The oil tank and the fuel tank each have a cleaning opening in the top. Please design its lid, which also carries the level sender.

Datum: the centre of the opening, on the top face of the ring round it. The opening is 200 × 280 mm. The ring is 250 × 330 outside, with six M6 threads at ±112.5 across and at 0 and ±152.5 along. A flat gasket of the ring's size lies between, 2 mm thick when squeezed.

The sender screws in from above with an M10 thread 8 long, 75 from the centre along the longer axis, toward the tank's outer side. It stands 28 high. A sheet cover passes 61 above the datum. Under it a tube runs across the opening's shorter way and hangs down to 21 above the datum; it reaches from the centre line to 80 toward the tank's inner side.

The tank breathes, so there is only splashing to hold back. 20 a year.

The lid is a flat plate of S235, laser-cut to the ring's 250 × 330 mm with 12 mm corners, then drilled and tapped.

Two things ask for 8 mm of thickness. The sender's M10 thread gets its full length, a little over five turns, without a welded nut. And the plate is stiff enough to press the gasket between screws that stand up to 225 mm apart.

Six 6.6 mm holes match the ring's threads. The tapped hole is on the long centre line, 75 mm from the middle, well inside the opening, so the sender's rod hangs free.

Gasket, lid and sender together stand 38 mm above the ring, which leaves 23 mm under the cover. The tube passes 7 mm above the heads of the M6 screws, which are 4 mm high. The screws also let the lid go on turned end for end, and the sender would then stand 17 mm into the tube's space: fit the lid with the sender toward the tank's outer side.

The part in OpenSCAD (millimetres):

```openscad
/*
Tank lid. It comes off for cleaning, and on the oil tank also to reach the suction strainer inside.

z = 0 is the lid's underside, on the squeezed gasket, 2 mm above the brief's datum; -y points to the tank's outer side.
*/

$fn = 96;

CLEAR_M6 = 6.6;  // clearance hole, ISO 273 medium
SERVICE_HOLE = [200, 280];
SERVICE_LAP = 25;
SERVICE_T = 8;
SENDER_AT = [0, -75];
SENDER_D = 10;
CORNER_R = 12;
eps = 0.01;

SERVICE_COVER = [for (size = SERVICE_HOLE) size + 2 * SERVICE_LAP];
SERVICE_PITCH = [SERVICE_HOLE[0] + SERVICE_LAP, (SERVICE_HOLE[1] + SERVICE_LAP) / 2];
SERVICE_SCREWS = [for (i = [-0.5, 0.5], j = [-1, 0, 1]) [i * SERVICE_PITCH[0], j * SERVICE_PITCH[1]]];


module holes(d, centres) {
    for (p = centres)
        translate([p[0], p[1], -eps])
            cylinder(d = d, h = SERVICE_T + 2 * eps);
}


module service_plate(t) {
    linear_extrude(t)
        offset(r = CORNER_R)
            offset(delta = -CORNER_R)
                square(SERVICE_COVER, center = true);
}


difference() {
    service_plate(SERVICE_T);
    holes(CLEAR_M6, SERVICE_SCREWS);
    holes(SENDER_D, [SENDER_AT]);
}
```
